This rail closes one half of the front edge of a motion ride's floor base. Measured from the base's centre line, it runs from the side face of a main beam at 595 mm to the end plate of a rounded corner at 1,522 mm. The beam is 50 mm high with its top 100 mm above the floor, and the rail's top must be level with it; the end plate is 72 mm square, centred 70 mm above the floor. When the 900 kg base is craned by its beams, the rail may have to carry a corner's share, 2.2 kN, at its far end. It is used indoors, and 24 are needed a year.

The job is a short cantilever that must also finish a visible edge, so I take square box tube, 50 x 50 x 5 mm in S355. It is sawn square to 927 mm, the exact distance between the two faces.

At the beam the moment is 2,200 N x 927 mm. The tube's section modulus is about 10,800 mm³, which gives 189 MPa where the whole section is held, against a yield of 355 MPa.

The 50 mm height suits the beam: with its top at 100 mm the tube ends level with the beam's underside, 50 mm above the floor, and is welded to the beam all round. The beam's long edges are round, so the weld fills the grooves there, flush with the tube's top and bottom. A tube of 60 x 60 x 4 mm, as in the corner, would hang 10 mm below the beam, with its lower wall unheld: the upper 50 mm alone have a section modulus of about 4,700 mm³, and the same moment would put about 430 MPa on them, a fifth over the yield. On the end plate the 50 mm tube leaves a shelf for a fillet weld: 6 mm above, 11 mm at each side and 16 mm below. No holes are needed, and one saw cut at each end is all the work on the tube.

The part in FreeCAD (millimetres):

```python
"""Front rail, along X, with the origin at the middle of its length, level with the centre of the end plate."""

import FreeCAD as App
import Part
from FreeCAD import Vector

RAIL = (60, 60, 4)  # the corners and the other rails
FRONT_RAIL = (50, 50, 5)  # as high as the long beam, which so holds its whole section
LONG_BEAM = (150, 50, 5)
BASE_SIZE = 4100
CORNER_RADIUS, CORNER_LEG = 240, 250  # on the tube's centre line; the straight at each end
RAIL_X = (BASE_SIZE - RAIL[0]) / 2
RAIL_LENGTH = 2 * (RAIL_X - CORNER_RADIUS - CORNER_LEG)
BEAM_X = 520
RAIL_PLATE = (72, 72, 8)  # between a front rail and its corner
FRONT_RAIL_LENGTH = RAIL_LENGTH / 2 - BEAM_X - LONG_BEAM[0] / 2 - RAIL_PLATE[2]
section = FRONT_RAIL
length = FRONT_RAIL_LENGTH


def rounded_bar(width, high, radius):
    """A bar along X, centred on the origin, with its long edges rounded."""
    bar = Part.makeBox(length, width, high, Vector(-length / 2, -width / 2, -high / 2))
    return bar.makeFillet(radius, [e for e in bar.Edges if e.Length > length / 2])


width, high, wall = section
tube = rounded_bar(width, high, 2 * wall).cut(rounded_bar(width - 2 * wall, high - 2 * wall, wall))

result = tube.translated(Vector(0, 0, (RAIL[1] - high) / 2))  # its top is level with the corner's and the beam's
Part.show(result)
```
